Body-side half of a toy robot's forearm. One part must serve both arms, turned half round, so that front and back change places. Datum: elbow axis and parting plane.

1. The outer half has 5.5 mm screw bosses that end on the parting plane: one 33 mm below the axis, two 22.5 below and 7 to front and back. They take 2.6 mm screws with 4.9 mm heads. Its edge has a lip 1.2 high, set in 1.1 from the outside, which ends on the same plane.
2. The upper arm ends in a fork, rounded to 14 mm about the axis. Its slot has a radius of 11.03 and a cheek 7.3 inboard. The slot's ends stop the forearm when straight and at 60°. The pin is 3 mm.
3. A rubber ring, 7 mm inside and 11 outside, presses outward with 40 N on a face 7 inboard.
4. A fist hangs inside, centred 69.5 below. Its wrist begins 40 below and reaches 18.5 inboard and 15.5 to front and back. The fingers must show.
5. A child pulls the fist sideways with 70 N.
6. 200,000 a year.

Serving both arms means that front and back must match, so I draw everything symmetrical about the elbow's middle plane. That saves a mould.

It is an ABS shell with 2 mm walls. At the top stands half of a tongue, 22 mm wide with a round end, which fills the fork's slot. Either straight side can meet either stop. Its face lies 7 mm inboard for the rubber ring, and a boss gives the pin a long 3.2 mm bore. The tongue's edges lean by 3°, as the mould shuts along them.

Below, the shell is hollowed to 14.6 mm round the axis, so the fork clears by 0.6. It then widens to 44 mm, with room for the wrist. Its mouth slants from 46 mm below the axis on the body side to 63 at the parting plane, so the fingers show.

Three tubes carry the screws, two of them close under the tongue where the sideways pull is passed on.

The part in CadQuery (millimetres):

```python
"""Forearm inner, as it stands on the left arm. The elbow axis is the X axis, and the parting plane lies at x = 86.
The robot's body is toward -x (side -1), its front toward -y, and up is +z."""

import math
import cadquery as cq

WALL = 2
DRAFT, RIB_DRAFT, SKIN_DRAFT = 1, 0.6, 1.5
SHUT_DRAFT = 3  # of an edge along which the halves of a mould shut on each other
CORNER_R = WALL / 2
ROOT_R = 0.5
RELIEF = 0.5
LAP, LAP_PLAY = 1.2, 0.1  # the lapped edge between two shells
PLAY = 0.2  # on the diameter of a pivot
FAR = 70  # past the outside of any shell
CLEAR_D = 2.8
WELL_D, TUBE_D = 5.4, 8.4
PIN_D = 3
ARM_X = 86
ELBOW_END = (14, 14, 3)
TONGUE = (-7, 11)
TONGUE_R = 11
FOREARM = [(-82, -21.5, 21.5, 25, 20.5, 3), (-44, -22, 22, 24, 19, 3), (-25, -17.5, 17.5, 18.5, 17, 3.4), (-10, -16, 16, 15, 16, 3.6)]  # from the elbow
FOREARM_ENDS = ((22, 21.5, 10), (3, 3, 3))
FOREARM_PANEL = [(76, -13.8), (76, -22, 2), (ARM_X + LAP, -28), (115, -27), (115, -14.5), (ARM_X + LAP, -13.4)]  # its lower edge runs level on the outer half
CUFF = [(55, -45), (74, -46, 7), (93.5, -74, 4), (95.5, -92), (55, -92)]
FOREARM_SCREWS = [(0, -33), (-7, -22.5), (7, -22.5)]
ARM_PLANE = cq.Plane.named("YZ", (ARM_X, 0, 0))


def slope(degrees):
    return math.tan(math.radians(degrees))


def prism(corners):
    """The outline through corners (x, z) or (x, z, radius), run across the whole arm."""
    solid = cq.Workplane("XZ", origin=(0, 40, 0)).polyline([c[:2] for c in corners]).close().extrude(80)
    for x, z, r in [c for c in corners if len(c) > 2]:
        solid = solid.edges(cq.selectors.NearestToPointSelector((x, 0, z))).fillet(r)
    return solid


def peg(u, v, d, tip, root, draft=RIB_DRAFT):
    """A round post, or the hole that one leaves, d across at its tip and wider toward its root."""
    base, length = cq.Plane((ARM_X + tip, u, v), (0, 0.6, 0.8), (root - tip, 0, 0)), abs(root - tip)
    return cq.Solid.makeCone(d / 2, d / 2 + length * slope(draft), length).moved(cq.Location(base))


def bore(d, end, lead=0.3, land=3.0):
    """A hole with a lead-in at its mouth. It has its size over the length land at its end."""
    r = d / 2 + (abs(end) - land) * slope(RIB_DRAFT)
    return (
        cq.Workplane("XY", origin=(ARM_X, 0, 0))
        .polyline([(1, 0), (1, r + lead), (0, r + lead), (-lead, r), (end + land, d / 2), (end, d / 2), (end, 0)])
        .close()
        .revolve(360, (0, 0, 0), (1, 0, 0))
    )


def section(v, u0, u1, high, n, tilt, lean, base):
    """Half an outline across v, from w = base up to high. n: 2 an ellipse, 4 nearly square. Its sides lean in by lean, for draft."""
    u, half, rise = (u0 + u1) / 2, (u1 - u0) / 2, high - base
    lean = min(lean * abs(rise), 0.5 * half)
    fine = []
    for k in range(401):
        t = k * math.pi / 400
        up = math.sin(t) ** (2 / n) if 0 < k < 400 else 0
        across = (half - lean * up) * math.copysign(abs(math.cos(t)) ** (2 / n), math.cos(t))
        fine.append(cq.Vector(u + across, v - tilt * abs(rise) * up, base + rise * up))
    run = [0]
    for a, b in zip(fine, fine[1:]):
        run.append(run[-1] + (b - a).Length)
    points = [fine[0]]
    for k in range(1, 12):
        s = run[-1] * k / 12
        i = sum(length <= s for length in run) - 1
        points.append(fine[i] + (fine[i + 1] - fine[i]) * ((s - run[i]) / (run[i + 1] - run[i])))
    points.append(fine[-1])
    ways = [cq.Vector(-lean, -way * tilt * abs(rise), way * rise).normalized() * (run[-1] / 12) for way in (1, -1)]
    return cq.Wire.assembleEdges([
        cq.Edge.makeSpline(points, tangents=ways, parameters=[float(k) for k in range(13)], scale=False),
        cq.Edge.makeLine(fine[-1], fine[0]),
    ])


def rounded(row, way, end, inset):
    """Rows that close an end. end: its depth, and what it takes from half the width and from the height."""
    v, u0, u1, high, n, _ = row
    depth, narrow, lower = (max(size - inset, 0.5) for size in end)
    rows = []
    for f in (0.07, 0.15, 0.25, 0.37, 0.5, 0.62, 0.73, 0.82, 0.89, 0.94, 0.975, 0.993, 1):
        du, dw = min(narrow, (u1 - u0) / 2) * (1 - f), min(lower, high) * (1 - f)
        rows.append((v + way * depth * (1 - math.sqrt(1 - f * f)), u0 + du, u1 - du, high - dw, n, -way * slope(SKIN_DRAFT) * (1 - f)))
    return rows


def even(rows, count):
    """Rows at even steps, on curves that pass through the given ones and never overshoot them."""
    steps = [math.hypot(b[0] - a[0], max(abs(q - p) for p, q in zip(a[1:4], b[1:4]))) for a, b in zip(rows, rows[1:])]
    rates = [[(q - p) / h for p, q in zip(a, b)] for a, b, h in zip(rows, rows[1:], steps)]
    slopes = [rates[0], *([2 * p * q / (p + q) if p * q > 0 else 0 for p, q in zip(a, b)] for a, b in zip(rates, rates[1:])), rates[-1]]
    out = []
    for i in range(count):
        s, k = i * sum(steps) / (count - 1), 0
        while k < len(steps) - 1 and s > steps[k]:
            s, k = s - steps[k], k + 1
        t, h = s / steps[k], steps[k]
        out.append([(1 + 2 * t) * (1 - t) ** 2 * a + t * (1 - t) ** 2 * h * p + t * t * (3 - 2 * t) * b + t * t * (t - 1) * h * q
                    for a, b, p, q in zip(rows[k], rows[k + 1], slopes[k], slopes[k + 1])])
    return out


def pairs(rows):
    """The neighbours of each row."""
    return [(rows[max(k - 1, 0)], rows[min(k + 1, len(rows) - 1)]) for k in range(len(rows))]


def rim(inset):
    """The w at which the half begins. The rooms inside run 1 further, so that they open it."""
    return LAP + (1 if inset > 0.5 else 0)


def body(inset, count=36):
    """The inner half of the smooth forearm, inset from its skin."""
    rows = [(v, u0, u1, high, n, 0) for v, u0, u1, high, _, n in FOREARM]
    rows = [(r[0], *(r[i] + way * inset * math.hypot(1, (b[i] - a[i]) / (b[0] - a[0])) for i, way in ((1, 1), (2, -1), (3, -1))), *r[4:])
            for r, (a, b) in zip(rows, pairs(rows))]
    for way, closure in zip((1, -1), FOREARM_ENDS):
        first, *rest = rows[::way]
        first = (first[0] + way * inset, *first[1:])
        rows = (rounded(first, way, closure, inset) + rest)[::way]
    rows = even(rows, count)
    steep = [min(math.hypot(1, max(abs(b[1] - a[1]), abs(b[2] - a[2])) / (b[0] - a[0])), 4) for a, b in pairs(rows)]
    wires = [section(*r[:3], -r[3], *r[4:], slope(SKIN_DRAFT) * s, rim(inset)) for r, s in zip(rows, steep)]
    return cq.Workplane(obj=cq.Solid.makeLoft(wires).moved(cq.Location(ARM_PLANE)))


def forearm_skin(inset):
    """The forearm, hollowed at its top for the cheeks of the upper arm, with the tongue that lies between them."""
    base = rim(inset)
    arm = body(inset).cut(cq.Workplane(obj=peg(0, 0, 2 * (ELBOW_END[0] + 0.6 + inset), base + 1, -30, DRAFT)))
    half = TONGUE_R - inset
    tongue = (
        cq.Workplane(cq.Plane((ARM_X + base, 0, 0), (0, -1, 0), (-1, 0, 0)))
        .moveTo(-half, -20 + inset)
        .lineTo(half, -20 + inset)
        .lineTo(half, 0.1)
        .tangentArcPoint((0.1, half), relative=False)
        .lineTo(-0.1, half)
        .tangentArcPoint((-half, 0.1), relative=False)
        .close()
        .extrude(base - TONGUE[0] - inset, taper=SHUT_DRAFT)
    )
    if inset == WALL:
        tongue = tongue.faces("<X").edges().fillet(CORNER_R)
    return arm.union(tongue)


def lap():
    """What is taken from the rim of the half to leave its lip."""
    inset = WALL / 2 - LAP_PLAY
    footprint = forearm_skin(inset).faces(">X").val().outerWire()
    return cq.Workplane(obj=cq.Solid.extrudeLinear(footprint, [], cq.Vector(3, 0, 0))).translate((-rim(inset), 0, 0))


def forearm_room():
    """The room inside, less the screw tubes and the tongue's boss that stand in it, with the radius ROOT_R at their roots."""
    room = forearm_skin(WALL)
    for u, v in FOREARM_SCREWS:
        room = room.cut(cq.Workplane(obj=peg(u, v, TUBE_D, 0, -FAR)))
    room = room.cut(cq.Workplane(obj=peg(0, 0, 7, 0, -30)))
    roots = []
    for u, v in [*FOREARM_SCREWS, (0, 0)]:
        around = cq.selectors.BoxSelector((ARM_X - 40, u - 5, v - 5), (ARM_X - 0.5, u + 5, v + 5), boundingbox=True)
        roots += room.edges(around).vals()
    return room.newObject(roots).fillet(ROOT_R)


def forearm_panel():
    """The raised plate at the top of the forearm."""
    plate = body(-RELIEF).intersect(prism(FOREARM_PANEL))
    return plate.cut(cq.Workplane(obj=peg(0, 0, 2 * (ELBOW_END[0] + 1.4), rim(0) + 1, -30, DRAFT)))


arm = forearm_skin(0).union(forearm_panel()).cut(lap()).cut(forearm_room())

# The slanting mouth of the forearm, which leaves its outer side long, to guard the fist.
arm = arm.cut(prism(CUFF)).cut(bore(PIN_D + PLAY, TONGUE[0]))

for u, v in FOREARM_SCREWS:
    arm = arm.cut(cq.Workplane(obj=peg(u, v, WELL_D, -WALL, -FAR - 10)))
screw_holes = (
    cq.Workplane("YZ", origin=(ARM_X + 0.5, 0, 0))
    .pushPoints(FOREARM_SCREWS)
    .circle(CLEAR_D / 2)
    .extrude(-(WALL + 1))
)

result = arm.cut(screw_holes)
```
